This body of a DN50 knife gate valve is clamped between pipe flanges and carries all other parts. Datum: bore axis at mid-thickness; "up" is the way the gate leaves.

- Pipe: 48 mm face to face; four M16 bolts on a 125 circle, at 45°; gasket bore 61.
- Gate: 78 × 6, round end R39 centred on the bore when shut, rising 64. Its 30° inlet-side bevel must be pushed toward the outlet as it shuts.
- Outlet side: rubber ring with foot 67 × 3.4 and lip 63, its floor 10 from mid-plane; sleeve 55.03, ending 19 from mid-plane, fitted through the inlet.
- Above: guide 93.8 × 21.8 × 5, three 8 mm packing rings, gland on M8 studs at ±66.
- Yoke plates 64 apart; M8 bolts 104 up, at ±17.5.
- 10 bar, tested at 15; thrust 7.6 kN; sewage.
- 2,000 a year.

The gate's slot is deep and thin, so it has to be cast to shape. Investment casting in 304 does that, resists sewage, and repays its die at 2,000 a year. The hollow widens upward so that it draws out through the top.

Bolts through the upper lugs would hit the gate, which reaches 39 mm out. Those lugs get M16 threads 12 deep from each face. Beside them the slot is only 7 wide, leaving 4.5 of wall below the holes.

Two wedges low in the slot meet the gate's bevel. Opposite them a land, machined 0.2 behind the gate's face, takes the pressure load off the rubber. The rubber's foot sits in a groove 72 × 3, so the 3.4 foot is nipped. The inlet is bored to 56 to pass the sleeve.

The stuffing box is 94 × 22, the gate plus 8 of packing all round. Separate lugged flanges, 14 apart, save the weight of a full disc.

CAD program (CadQuery, mm):

```python
"""Body. The origin is the brief's datum; x runs up, z along the bore toward the inlet, y across."""

import cadquery as cq
from math import cos, hypot, radians, sin, tan

BORE, FACE_TO_FACE, FACE_D, FACE_H, RING_D = 50, 48, 96, 1, 100
BOLT_CIRCLE, LUG_R, LUG_FLARE, LUG_BLEND, LUG_GAP, LUG_HOLE = 125, 17.5, 5, 8, 14, 18
BLIND_THREAD, BLIND_PITCH, BLIND_DEPTH, BLIND_BOSS_D = 16, 2, 12, 22  # depth and the boss between the lugs
BLIND_POINT_D = 10  # the floor round the drill's point is flat, which spares the wall to the gate's slot
GASKET_GROOVES, GASKET_GROOVE_DEPTH, CHAMFER = (63, 74, 85), 0.4, 0.5
INLET_BORE = 56  # lets the retainer through, and lies inside the EN 1514-1 gasket's bore of 61
FACE_Z = FACE_TO_FACE / 2
LUG_Z = FACE_Z - FACE_H
LUG_XY = BOLT_CIRCLE / 2 * cos(radians(45))
CHEST_W, CHEST_EDGE, BLEND, CAST_EDGE, ARROW_X, ARROW_H, BEAD_R = 97, 3.8, 2, 1, 15, 0.6, 2.4
BOX_X, BOX_W, BOX_CORNER = 78, 109, 6
FLARE_X, FLANGE_X, TOP_X, FLANGE_W, FLANGE_CORNER, FLANGE_ROUND = 92, 102, 115, 150, 20, 4
CHEST_T, BOX_T, FLANGE_T = 22, 36, 44  # along the bore
PACKING = 8
BOX_FLOOR = 84
GATE_W = 78
GATE_T = 6
BEVEL_ANGLE, BEVEL_DEPTH, BEVEL_R = 30, 3.3, 51  # on the inlet side
SLOT_W, SLOT_T, THROAT_T, WEDGE_Y, WEDGE_W = 80, 8.5, 11, 20, 10
RAIL_X, RAIL_GAP, RAIL_PLAY, RAIL_ROUND = 54, 65, 0.5, 2.5  # up to RAIL_X the slot narrows along the gate's edges, beside the blind holes
LAND_D, LAND_CUT_D, LAND_PLAY = 81, 82, 0.2  # the machined land that carries the gate under pressure, outside the seal's path
GUIDE_T = 5
PACKING_L, PACKING_W = GATE_W + 2 * PACKING, GATE_T + 2 * PACKING
LAND_Z = -GATE_T / 2 - LAND_PLAY
RECESS_Z, POCKET_D, GROOVE_D, GROOVE_H = -10, 63, 72, 3
SLEEVE_D = 55
SLEEVE_L = 9
STUD_Y = 66
PACKING_X = BOX_FLOOR + GUIDE_T
BOLT = 8
BOLT_PITCH = 1.25
BOLT_DEPTH = 12.5
FOOT_BOLT_X = 104
BOLT_SPAN = 35
YOKE_BOSS_X = 103
YOKE_BOSS_D = 22
YOKE_Z = 32


def turned(points, arc=360):
    """Revolves an outline of (radius, z) about z."""
    return cq.Workplane("XZ").polyline(points).close().revolve(arc, (0, 0, 0), (0, 1, 0))


def rounded_rect(width, height, r):
    """A rectangle with rounded corners."""
    return cq.Sketch().rect(width, height).vertices().fillet(r)


def tapped_hole(d, pitch, depth, point_d=None):
    """A blind tapped hole down from z = 0, drilled 1.5 pitches deeper with a 140 degree point, which may be narrower than its floor."""
    core, floor = round(d - pitch, 1) / 2, depth + 1.5 * pitch
    rim = [(core, -floor), (point_d / 2, -floor)] if point_d else [(core, -floor)]
    return turned([(0, 0), (d / 2, 0), (d / 2, -depth), (core, -depth), *rim, (0, -floor - rim[-1][0] * tan(radians(20)))])


def bevel_cut(r, depth):
    """What a bevel of radius r, so deep at the tip, takes from the upper face of the gate, whose middle is z = 0."""
    slope = tan(radians(BEVEL_ANGLE))
    edge = GATE_T / 2 - depth
    cone = turned([(r + 2, edge - 2 * slope), (r + 2, edge + 12 * slope), (r - 12, edge + 12 * slope)], 180)
    return cone.rotate((0, 0, 0), (0, 0, 1), 90).translate((r - GATE_W / 2, 0, 0))


def slot(width, thickness, edge):
    """A flat room that is round about the bore and runs up the chest."""
    return (
        cq.Workplane("XY", origin=(0, 0, -thickness / 2))
        .moveTo(0, width / 2)
        .threePointArc((-width / 2, 0), (0, -width / 2))
        .lineTo(BOX_X, -width / 2)
        .lineTo(BOX_X, width / 2)
        .close()
        .extrude(thickness)
        .faces("|Z")
        .edges("not >X")
        .fillet(edge)
    )


def gate_room(stock=0):
    """The cast hollow in the body: gate slot with its rails, two wedges and the land that they jam the gate on, throat and stuffing box."""
    wedges = (
        cq.Workplane("XY")
        .pushPoints([(-GATE_W / 2, WEDGE_Y), (-GATE_W / 2, -WEDGE_Y)])
        .box(GATE_W / 2, WEDGE_W, SLOT_T)
        .intersect(bevel_cut(BEVEL_R, BEVEL_DEPTH))
    )
    land = (
        cq.Workplane("XY", origin=(0, 0, -SLOT_T / 2))
        .circle(LAND_D / 2)
        .extrude(SLOT_T / 2 + LAND_Z + stock / 2)
    )
    throat = (
        cq.Workplane("YZ", origin=(RAIL_X, 0, 0))
        .placeSketch(rounded_rect(SLOT_W + CAST_EDGE, THROAT_T, RAIL_ROUND))
        .extrude(PACKING_X - RAIL_X)
    )
    packing = (
        cq.Workplane("YZ", origin=(BOX_FLOOR + stock / 2, 0, 0))
        .placeSketch(rounded_rect(PACKING_L - stock, PACKING_W - stock, PACKING - stock / 2))
        .extrude(FLANGE_W / 2)
    )
    return (
        slot(SLOT_W, GATE_T + 2 * RAIL_PLAY, RAIL_ROUND)
        .cut(land)
        .union(slot(RAIL_GAP, SLOT_T, CAST_EDGE / 2))
        .cut(wedges)
        .union(throat)
        .union(packing)
    )


def pipe_flange(stock):
    """The inlet's flange: a ring with four lugs and a raised face."""
    flare = radians(LUG_FLARE)
    root = LUG_R / cos(flare) + (BOLT_CIRCLE - BORE) / 2 * tan(flare)
    nose_x, nose_y = BOLT_CIRCLE / 2 + LUG_R * sin(flare), LUG_R * cos(flare)
    base = cq.Workplane("XY", origin=(0, 0, LUG_GAP / 2))
    lug = (
        base.moveTo(BORE / 2, -root)
        .lineTo(nose_x, -nose_y)
        .threePointArc((BOLT_CIRCLE / 2 + LUG_R, 0), (nose_x, nose_y))
        .lineTo(BORE / 2, root)
        .close()
        .extrude(LUG_Z - LUG_GAP / 2)
    )
    flange = cq.Workplane("XY", origin=(0, 0, LUG_GAP / 2)).circle(RING_D / 2).extrude(LUG_Z - LUG_GAP / 2)
    for angle in (0, 90, 180, 270):
        flange = flange.union(lug.rotate((0, 0, 0), (0, 0, 1), angle))
    flange = (
        flange.edges("|Z")
        .filter(lambda e: hypot(e.Center().x, e.Center().y) < RING_D / 2 + 1)
        .fillet(LUG_BLEND)
        .faces(">Z")
        .edges()
        .fillet(CAST_EDGE)
    )
    face = cq.Workplane("XY", origin=(0, 0, LUG_Z)).circle(FACE_D / 2).extrude(FACE_H + stock)
    return flange.union(face).rotate((0, 0, 0), (0, 0, 1), 45)


def stuffing_box(stock):
    """The box's outside, which flares into the top flange and carries the yoke's bosses."""
    sections = [
        rounded_rect(w, t, r).moved(cq.Location(cq.Vector(0, 0, x)))
        for x, w, t, r in ((BOX_X, BOX_W, BOX_T, BOX_CORNER), (FLARE_X, BOX_W, BOX_T, BOX_CORNER),
                           (FLANGE_X, FLANGE_W, FLANGE_T, FLANGE_CORNER), (TOP_X, FLANGE_W, FLANGE_T, FLANGE_CORNER))
    ]
    bosses = (
        cq.Workplane("XY", origin=(0, 0, -YOKE_Z - stock))
        .pushPoints([(YOKE_BOSS_X, BOLT_SPAN / 2), (YOKE_BOSS_X, -BOLT_SPAN / 2)])
        .circle(YOKE_BOSS_D / 2)
        .extrude(2 * (YOKE_Z + stock))
    )

    def at_boss_foot(e):
        p = e.startPoint()
        return (e.geomType() != "LINE" and abs(e.Center().z) < YOKE_Z - BLEND
                and abs(hypot(p.x - YOKE_BOSS_X, abs(p.y) - BOLT_SPAN / 2) - YOKE_BOSS_D / 2) < 0.02)

    return (
        cq.Workplane("YZ")
        .placeSketch(*sections)
        .loft(ruled=True)
        .edges()
        .filter(lambda e: round(e.Center().x, 2) in (FLARE_X, FLANGE_X))
        .fillet(FLANGE_ROUND)
        .edges("<X")
        .fillet(BLEND)
        .edges(">X")
        .fillet(FLANGE_ROUND)
        .union(bosses)
        .edges()
        .filter(at_boss_foot)
        .fillet(BLEND)
    )


def body_shell(stock=0):
    """The outside of the body, with stock on the faces that are machined."""
    flange = pipe_flange(stock)

    def on_chest(e):
        middle = e.positionAt(0.5)
        return (middle.x > CHEST_W / 2 and abs(middle.y) < CHEST_W / 2 - CHEST_EDGE - 0.01
                and all(abs(abs(p.z) - CHEST_T / 2) < 0.01 for p in (e.startPoint(), e.endPoint())))

    shell = (
        slot(CHEST_W, CHEST_T, CHEST_EDGE)
        .union(stuffing_box(stock))
        .union(flange)
        .union(flange.rotate((0, 0, 0), (1, 0, 0), 180))
        .edges()
        .filter(on_chest)
        .fillet(BLEND)
    )
    blind_bosses = (
        cq.Workplane("XY", origin=(0, 0, -LUG_GAP / 2))
        .pushPoints([(LUG_XY, LUG_XY), (LUG_XY, -LUG_XY)])
        .circle(BLIND_BOSS_D / 2)
        .extrude(LUG_GAP)
    )
    bead_y = RING_D / 2 - BEAD_R - CHAMFER / 2
    beads = (
        cq.Workplane("XY", origin=(0, 0, -LUG_GAP / 2))
        .pushPoints([(0, bead_y), (0, -bead_y)])
        .circle(BEAD_R)
        .extrude(LUG_GAP)
    )
    arrow = (  # the arrow points with the flow
        cq.Workplane("XZ", origin=(ARROW_X, -CHEST_W / 2, 0))
        .polyline([(0, -5), (4, 0), (1.5, 0), (1.5, 5), (-1.5, 5), (-1.5, 0), (-4, 0)])
        .close()
        .extrude(ARROW_H)
    )
    return shell.union(blind_bosses).union(beads).union(arrow)


def passage():
    """Outlet bore, the retainer's press seat, the seat's groove and pocket, the cut that faces the land, and the inlet bore."""
    outlet, sleeve, inlet, shoulder, face, c = BORE / 2, SLEEVE_D / 2, INLET_BORE / 2, RECESS_Z - SLEEVE_L, FACE_Z, CHAMFER
    groove, pocket, land, step, top = GROOVE_D / 2, POCKET_D / 2, LAND_CUT_D / 2, RECESS_Z + GROOVE_H, LAND_Z + GROOVE_H
    return turned([(0, -face), (outlet + c, -face), (outlet, c - face), (outlet, shoulder), (sleeve, shoulder), (sleeve, RECESS_Z),
                   (groove, RECESS_Z), (groove, step), (pocket, step), (pocket, LAND_Z), (land, LAND_Z), (land, top),
                   (inlet, top), (inlet, face - c), (inlet + c, face), (0, face)])


g = GASKET_GROOVE_DEPTH
lug_holes = (
    cq.Workplane("XY", origin=(0, 0, -FACE_Z))
    .pushPoints([(-LUG_XY, LUG_XY), (-LUG_XY, -LUG_XY)])
    .circle(LUG_HOLE / 2)
    .extrude(FACE_TO_FACE)
)
body = body_shell().cut(gate_room()).cut(passage()).cut(lug_holes)

cuts = [turned([(d / 2 - g, FACE_Z), (d / 2, FACE_Z - g), (d / 2 + g, FACE_Z)]) for d in GASKET_GROOVES]
for side in (1, -1):
    cuts.append(tapped_hole(BLIND_THREAD, BLIND_PITCH, BLIND_DEPTH, BLIND_POINT_D).translate((LUG_XY, side * LUG_XY, LUG_Z)))
    cuts.append(tapped_hole(BOLT, BOLT_PITCH, BOLT_DEPTH).translate((FOOT_BOLT_X, side * BOLT_SPAN / 2, YOKE_Z)))
for tool in cuts:
    body = body.cut(tool).cut(tool.rotate((0, 0, 0), (1, 0, 0), 180))

stud_holes = (
    cq.Workplane("YZ", origin=(FLARE_X, 0, 0))
    .pushPoints([(STUD_Y, 0), (-STUD_Y, 0)])
    .circle(BOLT / 2)
    .extrude(TOP_X - FLARE_X)
)
result = body.cut(stud_holes)
```
